A spring-closed holding brake needs its friction disc. It must hold 0.8 Nm even if friction drops to 0.25, with 113.6 N pressing on it.

Datum: the disc's front rubbing face, z rearward.
- Counter plate in front: 2 mm thick, 27 mm bore. Nothing may reach beyond z = −2.3, where the stator begins.
- Armature behind: flat steel, 13 mm bore.
- Hub on the shaft: z −3.45 to 1.55, twelve teeth 2.6 wide, 18.8 mm across the roots and 21.6 across the tips. The disc floats along it and is slid on by hand from the rear.
- Three fixed spacers, 3.8 mm across, at radius 21; keep 0.5 mm clear.

The spacers are cut to suit your rubbing thickness, which must hold ±0.02 mm because it sets the air gap. It turns freely at 8,000 rpm when released. 10,000 a year.

With two faces, 0.8 Nm at 0.25 needs a mean radius of 0.8/(113.6 × 0.25 × 2) = 14.1 mm. A ring from 30 to 36.4 mm across has 16.6 mm and holds 0.94 Nm. It clears the spacers by 0.9 mm and is pressed with 0.34 MPa.

The disc is one piece of phenolic brake compound, pressed to shape. The ring is 2.2 mm thick and faced on both sides for its ±0.02. The web inside it lies 0.3 mm lower on each side, so that only the ring rubs and only the ring needs facing.

The web alone would have just 1.25 mm of spline on the hub. A boss 25 mm across therefore reaches 1.8 mm forward into the counter plate, 1 mm clear of its bore, and brings the engagement to about 2.8 mm. The spline is broached with 0.04 mm of play per flank, and the boss opens in a cone to lead the hub in.

The model, in CadQuery:

```python
"""Friction disc."""

from math import cos, radians, sin, sqrt
import cadquery as cq

LEAD = 0.3  # lead-in chamfers
LINING_T = 2.2
LINING, LINING_RELIEF, LINING_BOSS = (30, 36.4), 0.3, (25, 1.8)  # the rubbing ring, the web's step below it, the splined boss
SPLINES, SPLINE_TIP, SPLINE_ROOT, SPLINE_W, SPLINE_PLAY, SPLINE_LEAD = 12, 21.6, 18.8, 2.6, 0.04, 0.5


def turn(point, angle):
    x, y = point
    return (x * cos(radians(angle)) - y * sin(radians(angle)), x * sin(radians(angle)) + y * cos(radians(angle)))


def spline_points(play=0):
    half, root, tip = SPLINE_W / 2 + play, SPLINE_ROOT / 2 + play, SPLINE_TIP / 2 + play
    foot, top = sqrt(root**2 - half**2), sqrt(tip**2 - half**2)
    return [turn(p, k * 360 / SPLINES) for k in range(SPLINES) for p in ((foot, -half), (top, -half), (top, half), (foot, half))]


def friction_blank():
    """Only the ring at its rim rubs; the boss reaches through the counter plate and opens in a lead-in for the hub."""
    (inner, outer), (boss, reach), bore = LINING, LINING_BOSS, SPLINE_ROOT / 2 - 0.2
    front, back = LINING_RELIEF, LINING_T - LINING_RELIEF
    return (
        cq.Workplane("XZ")
        .moveTo(SPLINE_TIP / 2 + LEAD, -reach)
        .lineTo(boss / 2, -reach)
        .lineTo(boss / 2, front - 0.4)
        .tangentArcPoint((0.4, 0.4))
        .lineTo(inner / 2, front)
        .lineTo(inner / 2, 0)
        .lineTo(outer / 2, 0)
        .lineTo(outer / 2, LINING_T)
        .lineTo(inner / 2, LINING_T)
        .lineTo(inner / 2, back)
        .lineTo(bore, back)
        .lineTo(bore, 2 * SPLINE_LEAD - reach)
        .close()
        .revolve(360, (0, 0), (0, 1))
    )


splines = (
    cq.Workplane("XY")
    .polyline(spline_points(SPLINE_PLAY))
    .close()
    .extrude(LINING_T, both=True)
    .edges("|Z")
    .fillet(0.3)
)

result = friction_blank().cut(splines)
```
